- Takes a servomotor's torque to the innermost drive shaft of a robot's wrist.
- Measured in mm from the motor's mounting face, along its shaft:
  - a 25 diameter shoulder at 11
  - a spline, module 1, 17 teeth, from there to 37
  - an M6 thread in the shaft's end, for a screw with a washer 24 across and 2 thick
- Driven wheel: module 2, 55 teeth, from 24 to 38, centres 83 apart, ratio 28:55.
- A larger wheel on the same axis as the driven one starts at 42 and comes within 11 of the pinion's axis.
- Enters with the motor through a 95 bore.
- Peak torque 1,300 / (154 × 0.8) = 10.5 Nm; up to about 5,700 rpm; oil bath.
- 2,000 a year.

The large wheel at 42 mm decides the layout: it overlaps one side of the pinion's front, so nothing wide may reach that far. The pinion ends at 38. The 2 mm washer on its front face then stops 2 mm short of the wheel, and only the narrow screw head passes beside it.

The 28 teeth run from 23 to 38, over the full width of the driven wheel. Behind them a 36 mm hub fills the way back to the motor's shoulder at 11.

The spline goes right through, 27 mm long, and ends 1 mm beyond the shaft. The screw therefore clamps the pinion and not the shaft's end.

Tooth force at the peak is 10.5 / 0.028 = 375 N. 16MnCr5, case-hardened after broaching and hobbing, gives the flanks their wear resistance at this speed. Hardening distorts them, and they run at 17 m/s, so they are then ground to grade 5 on a gear grinder. The faces are ground so that the clamped pinion runs true.

The part in build123d (millimetres):

```python
"""A6 pinion. z runs along the motor's shaft, away from the motor, whose mounting face is at z = -200."""

import math
from collections import namedtuple
from build123d import *

UP = (0, 0, 1)
Seat = namedtuple("Seat", "name places d height inner lead", defaults=(0, 0))  # a round face or bore, open above its floor
Flat = namedtuple("Flat", "name places length width height")  # a face that is milled across
Groove = namedtuple("Groove", "name places d width outside", defaults=(False,))  # an undercut below each place
Slot = namedtuple("Slot", "name places width length height")  # round about each place, and open along its x
Turned = namedtuple("Turned", "start outside inside", defaults=((),))  # steps of (diameter, where it ends)
Teeth = namedtuple("Teeth", "module count start end")
Plug = namedtuple("Plug", "thread nut height rise outlet length")
Motor = namedtuple("Motor", "square length flange pilot pcd screw shaft spline splined end_screw stator journal o_ring kilograms plug")


def polar(radius, angle):
    return radius * math.cos(math.radians(angle)), radius * math.sin(math.radians(angle))


def evenly(count, first=0):
    return [first + 360 * k / count for k in range(count)]


LEAD = 0.5
PRESSURE_ANGLE, BACKLASH, SPLINE_PLAY = 20, 0.03, 0.01
WRIST_PLUG = Plug(20, 26, 30, 20, 22, 42)
WRIST_MOTOR = Motor(square=126, length=215, flange=12, pilot=95, pcd=140, screw=8, shaft=37, spline=17, splined=26, end_screw=6, stator=108, journal=25, o_ring=100, kilograms=11, plug=WRIST_PLUG)
WRIST_SPUR = 2
A6_PINION_TEETH = Teeth(WRIST_SPUR, 28, -177, -162)
PINION_SPLINE = Teeth(1, WRIST_MOTOR.spline, -189, -162)
A6_PINION = Turned(-189, [(36, -177), (60, -162)], [(15.3, -162)])


def hull(circles):
    """The face that a band wraps round circles (x, y, radius), taken anticlockwise; at an inside corner it passes straight by."""
    if len(circles) == 1:
        return Pos(*circles[0][:2]) * Face(Wire.make_circle(circles[0][2]))
    lines = []
    for (x0, y0, r0), (x1, y1, r1) in zip(circles, circles[1:] + circles[:1]):
        out = math.degrees(math.atan2(y1 - y0, x1 - x0) - math.acos((r0 - r1) / math.dist((x0, y0), (x1, y1))))
        lines.append((Vector(x0, y0) + Vector(*polar(r0, out)), Vector(x1, y1) + Vector(*polar(r1, out)), out))
    edges = []
    corners = []
    for (x, y, r), before, after in zip(circles, lines[-1:] + lines[:-1], lines):
        turn = (after[2] - before[2]) % 360
        if turn > 255 and len(circles) > 2:
            point = Vector(x, y) + Vector(*polar(r / math.cos(math.radians(180 - turn / 2)), before[2] + turn / 2 - 180))
            corners.append((point, None, point))
        else:
            corners.append((before[1], Vector(x, y) + Vector(*polar(r, before[2] + turn / 2)), after[0]))
    for corner, following in zip(corners, corners[1:] + corners[:1]):
        if corner[1] is not None:
            edges.append(Edge.make_three_point_arc(*corner))
        edges.append(Edge.make_line(corner[2], following[0]))
    return Face(Wire(edges))


def spun(points, place=Location(), curve=()):
    """A profile of (radius, height) turned about z; curve continues it as a spline."""
    corners = [(r, 0, z) for r, z in points]
    edges = [Edge.make_line(a, b) for a, b in zip(corners, corners[1:])]
    if curve:
        edges.append(Edge.make_spline([Vector(r, 0, z) for r, z in curve]))
    else:
        edges.append(Edge.make_line(corners[-1], corners[0]))
    return place * Solid.revolve(Face(Wire(edges)), 360, Axis.Z)


def envelope(steps, sense):
    """The steps without their grooves: sense is 1 for an outside, -1 for a bore."""
    sizes = [sense * d for d, _ in steps]
    return [(sense * min(max(sizes[:k + 1]), max(sizes[k:])), end) for k, (_, end) in enumerate(steps)]


def contour(start, steps, sense):
    """The (radius, z) corners of a row of turned steps, with a lead-in at each open edge."""
    plain, points = envelope(steps, sense), []
    for k, (d, end) in enumerate(steps):
        begin = steps[k - 1][1] if k else start
        for z, other, way in ((begin, k - 1, 1), (end, k + 1, -1)):
            drop = sense * (d - plain[other][0]) / 2 if 0 <= other < len(steps) else d
            corner = [(d / 2 - sense * LEAD, z), (d / 2, z + way * LEAD)] if d and d == plain[k][0] and drop > 1.5 * LEAD else [(d / 2, z)]
            points += corner[::way]
    return points


def turned(shape):
    outside = contour(shape.start, shape.outside, 1)
    inside = contour(shape.start, shape.inside or [(0, shape.outside[-1][1])], -1)
    points = outside + inside[::-1]
    solid_ends = [k for k, (r, _) in enumerate(points) if r == 0]
    for k in solid_ends[::-1]:
        if points[k - 1][0] == 0 and points[(k + 1) % len(points)][0] == 0:
            del points[k]
    return spun(points)


def flank(module, count, play, tip, root, steps=2):
    """Radii and half-angles of an involute tooth, from root to tip; tip and root count in modules from the pitch circle."""
    pitch = module * count / 2
    base = pitch * math.cos(math.radians(PRESSURE_ANGLE))
    rolled = lambda r: math.tan(math.acos(base / r)) - math.acos(base / r)
    low, high = pitch - root * module, pitch + tip * module
    foot = max(base, low)
    radii = ([low] if low < base - 0.05 else []) + [foot + (high - foot) * k / steps for k in range(steps + 1)]
    return [(r, math.degrees((math.pi * module / 2 - play) / (2 * pitch) + rolled(pitch) - rolled(max(r, base)))) for r in radii]


def toothed(module, count, play, tip):
    """The face of a gear or splined shaft, with a tooth on the x axis."""
    side, edges = flank(module, count, play, tip, 1.25), []
    for middle in evenly(count):
        rising, falling = ([polar(r, middle + way * half) for r, half in side] for way in (-1, 1))
        for points in (rising, falling):
            edges += [Edge.make_line(*points[:2])] * (len(points) > 3) + [Edge.make_three_point_arc(*points[-3:])]
        edges += [Edge.make_line(rising[-1], falling[-1]), Edge.make_line(falling[0], polar(side[0][0], middle + 360 / count - side[0][1]))]
    return Face(Wire(edges))


def socket_outline(teeth):
    """The corners of a splined bore."""
    side = flank(teeth.module, teeth.count, -SPLINE_PLAY, 1.15, 0.9, steps=4)
    return [polar(r, middle + way * half) for middle in evenly(teeth.count) for way in (-1, 1) for r, half in side[::-way]]


def tooth_play(teeth):
    return BACKLASH if teeth.module > 1 else SPLINE_PLAY


def cut_teeth(teeth):
    outside = Face(Wire.make_circle(teeth.module * (teeth.count / 2 + 1.5)), [toothed(teeth.module, teeth.count, tooth_play(teeth), 1.1).outer_wire()])
    extrude(Pos(0, 0, teeth.start) * outside, teeth.end - teeth.start, dir=UP, mode=Mode.SUBTRACT)


def cut_socket(teeth):
    extrude(Pos(0, 0, teeth.start) * Face(Wire.make_polygon(socket_outline(teeth))), teeth.end - teeth.start, dir=UP, mode=Mode.SUBTRACT)


def cutter(feature):
    """What one machined feature takes away, about its own place."""
    if isinstance(feature, Flat):
        return Solid.make_box(feature.length, feature.width, feature.height, Plane((-feature.length / 2, -feature.width / 2, 0)))
    if isinstance(feature, Slot):
        return Solid.extrude(hull([(x, 0, feature.width / 2) for x in (0, feature.length)]), (0, 0, feature.height))
    r = feature.d / 2
    if isinstance(feature, Groove):
        inner, outer = (r, r + 40) if feature.outside else (0, r)
        return spun([(inner, 0), (outer, 0), (outer, -feature.width), (inner, -feature.width)])
    if isinstance(feature, Seat):
        mouth = [(r, feature.height - feature.lead)] * bool(feature.lead) + [(r + feature.lead, feature.height)]
        return spun([(feature.inner / 2, 0), (r, 0), *mouth, (feature.inner / 2, feature.height)])
    core = r - feature.pitch / 2
    thread = [(r, -feature.thread), (core, -feature.thread)] * bool(feature.thread)
    return spun([(0, 0), (r, 0), *thread, (core, -feature.depth), (0, -feature.depth - core * math.tan(math.radians(31 if feature.reamed else 20)))])


def machine(features):
    for feature in features:
        with Locations(feature.places):
            add(cutter(feature), mode=Mode.SUBTRACT, clean=False)


shape = A6_PINION
teeth = [A6_PINION_TEETH]
socket = PINION_SPLINE
features = ()

with BuildPart() as piece:
    add(turned(shape))
    for row in teeth:
        cut_teeth(row)
    if socket:
        cut_socket(socket)
    machine(features)

result = piece.part
```
